The steering angle of an AGV drive unit is read by an encoder that runs round a fixed gear. This part sits on the encoder's shaft.

Heights are from the top of the bracket that holds the encoder.

- Fixed gear: module 2.5, 142 teeth, with its teeth starting 11 mm up. The encoder's axis is 200 mm from the gear's centre.
- Shaft: Ø6, ending at 17 mm, with a flat 2.5 mm from its axis that starts at 2 mm.
- Three M3 screw heads, 5.5 mm across and 3 mm high, stand on a 30 mm circle round the shaft.
- It must not slip on the shaft. The encoder's zero is set electrically.
- The load is only the encoder's friction. Dusty, dry running; 300 a year.

A centre distance of 200 mm at module 2.5 leaves 18 teeth for the pinion. They are 8 mm wide, from 10 to 18 mm up, so 7 mm meshes with the fixed gear. With so little load that is plenty, and plain C45, turned and hobbed, needs no hardening.

The hub hangs below the teeth, where the shaft is. At Ø22 it passes the three screw heads with 1.2 mm to spare, and the Ø50 toothed part runs 7 mm above them. An M4 set screw through the hub presses on the shaft's flat, so the pinion can't slip, and it is reached from the side.

The bore is 0.03 mm over the shaft, which keeps the teeth running true. Thinning each tooth by 0.12 mm leaves room for dust and small errors in the centre distance.

The part in FreeCAD (millimetres):

```python
"""Encoder pinion. z = 0 is the underside of its teeth, 10 mm above the top of the bracket."""

from math import acos, cos, pi, radians, sin, tan
import FreeCAD as App
import Part
from FreeCAD import Vector

SLIDE = 0.03
SWIVEL_MODULE = 2.5
SWIVEL_PLAY = 0.12
SENSE_TEETH, SENSE_FACE, SENSE_HUB_D, SENSE_HUB, SENSE_LOCK = 18, 8, 22, 9, 4.5
ENCODER_SHAFT = 6


def turned(outline):
    """A round piece, from the (diameter, z) of its half section."""
    points = [Vector(d / 2, 0, z) for d, z in outline]
    return Part.Face(Part.makePolygon(points + points[:1])).revolve(Vector(0, 0, 0), Vector(0, 0, 1), 360)


def gear_points(module, teeth, play, addendum=1, dedendum=1.25, steps=2):
    """For each tooth, its two involute flanks (20 degrees) from the root to the tip and back."""
    pitch, angle = module * teeth / 2, radians(20)
    base, tip, root = pitch * cos(angle), pitch + addendum * module, pitch - dedendum * module
    start = max(base, root)
    radii = [start + (tip - start) * k / steps for k in range(steps + 1)]
    half = [(pi * module / 2 - play) / (2 * pitch) + tan(angle) - angle - tan(acos(base / r)) + acos(base / r) for r in radii]
    flank = [(root, half[0])] * (root < base) + list(zip(radii, half))
    return [[Vector(r * cos(2 * pi * k / teeth + way * h), r * sin(2 * pi * k / teeth + way * h), 0) for r, h in flank[::-way]]
            for k in range(teeth) for way in (-1, 1)]


def toothed(module, teeth, play):
    """Outline of a spur gear, with a tooth on +x."""
    flanks, edges = gear_points(module, teeth, play), []
    for k, flank in enumerate(flanks):
        rising = k % 2 == 0
        if rising and len(flank) > 3:
            edges.append(Part.makeLine(flank[0], flank[1]))
        edges.append(Part.Arc(*(flank[-3:] if rising else flank[:3])).toShape())
        if not rising and len(flank) > 3:
            edges.append(Part.makeLine(flank[2], flank[3]))
        edges.append(Part.makeLine(flank[-1], flanks[(k + 1) % len(flanks)][0]))
    return Part.Face(Part.Wire(edges))


teeth = toothed(SWIVEL_MODULE, SENSE_TEETH, SWIVEL_PLAY).extrude(Vector(0, 0, SENSE_FACE))
hub = turned([(0, -SENSE_HUB), (SENSE_HUB_D - 2 * 0.5, -SENSE_HUB), (SENSE_HUB_D, -SENSE_HUB + 0.5), (SENSE_HUB_D, 0), (0, 0)])

# shaft bore, chamfered at both ends
bore_d = ENCODER_SHAFT + SLIDE
bore = turned([(0, -SENSE_HUB), (bore_d + 2 * 0.3, -SENSE_HUB), (bore_d, -SENSE_HUB + 0.3),
               (bore_d, SENSE_FACE - 0.3), (bore_d + 2 * 0.3, SENSE_FACE), (0, SENSE_FACE)])

# lock screw hole, from the +x side of the hub into the bore
pinion_lock = Part.makeCylinder(4 / 2, SENSE_HUB_D / 2 + 1, Vector(0, 0, -SENSE_LOCK), Vector(1, 0, 0))

pinion = teeth.fuse(hub).removeSplitter().cut(bore).cut(pinion_lock)

result = pinion
Part.show(result)
```
